- Closes the outer end of a camera bracket's round pod. One design must fit both ends: a motor's tail on the left, an angle sensor on the right.
- Datum: the seat in the pod's end, a recess 13.8 mm across and 0.3 deep. Outward is positive.
- On opposite sides of the seat are slots 3.2 mm wide, from radius 5.45 to 6.9. In each, a ledge at radius 6.9 has its inner edge at -3.25 mm. The pod is open behind the ledges, and the camera turns there with its side at -4.8 mm.
- Left: the motor's tail, 6 mm across, stands out to 1.3 mm, with two thin wires.
- Right: the sensor, 8 x 8 mm with corners rounded to 1.5, and 1.8 high, lies on the seat between ribs that reach radius 5.5 and 1.5 mm up. Only this cap keeps it there.
- It is fitted once at the factory, by hand and without tools.
- 200,000 a year.

Fitting by hand without tools, into slots with ledges, points to a snap fit, and ABS is springy enough for one that is closed once.

The cap is a cup 13.6 mm across and 3 mm high with 1.1 mm walls. That leaves 1.9 mm inside, so it holds the 1.8 mm sensor down with 0.1 to spare, or 0.25 when the cap lifts by the hooks' play, and clears the motor's tail. Its inner radius of 5.7 passes over the ribs and over the sensor's corners, which reach 5.04.

Two hooks, 3 mm wide and 1 mm thick, reach 3.4 mm down to their barbs and 4.35 mm in all, which leaves 0.45 to the camera. Their barbs stand out to a radius of 7.15 and catch 0.25 mm behind the ledges, with 0.15 mm of play lengthwise. A taper of 0.75 mm at the tips leads them in.

Bending 0.25 mm strains the root by 1.5 x 1 x 0.25 / 3.4² = 3.2 %. That is high for ABS, so the cap is not meant to be opened often.

The two-plate mould parts at the rim. Two blades of the cavity half reach down to form the barbs, which saves slides.

The part in CadQuery (millimetres):

```python
"""Pod cap."""

import math
import cadquery as cq

WALL = 1.1
SHUT_OFF = 3.5
POD_D = 18.4
POD_OUT = 15
CAP_D = 13.6
CAP_OUT = 17.7
CAP_SEAT = 0.3
HOOK_WIDE = 3
HOOK_THICK = 1
HOOK_LONG = 3.4
HOOK_BARB = 0.35
HOOK_LEAD = 0.95


def slope(degrees):
    return math.tan(math.radians(degrees))


def lathe(profile):
    """A profile (r, z) revolved about z."""
    return cq.Workplane("XZ").polyline(profile).close().revolve(360, (0, 0), (0, 1))


def hook_band(deep):
    """The band across a cap in which its two hooks hang."""
    inset = 2 * deep * slope(SHUT_OFF)
    return (
        cq.Workplane("XY")
        .rect(HOOK_WIDE, POD_D)
        .workplane(offset=-deep)
        .rect(HOOK_WIDE - inset, POD_D - inset)
        .loft(ruled=True)
    )


r, high, tip = CAP_D / 2, CAP_OUT - POD_OUT + CAP_SEAT, -HOOK_LONG - HOOK_LEAD

hooks = lathe([
    (r - HOOK_THICK, 0),
    (r, 0),
    (r + 0.03, -HOOK_LONG),
    (r + HOOK_BARB, -HOOK_LONG),
    (r + HOOK_BARB, -HOOK_LONG - 0.2),
    (r - 0.1, tip),
    (r - HOOK_THICK + 0.05, tip),
]).intersect(hook_band(1 - tip))

cap = lathe([
    (r - WALL, 0),
    (r, 0),
    (r - 0.1, high),
    (0, high),
    (0, high - WALL),
    (r - WALL - 0.05, high - WALL),
])
cap = cap.faces(">Z").edges().fillet(0.7)
cap = cap.faces("|Z").faces("<Z[1]").edges().fillet(0.3)

result = cap.union(hooks)
```
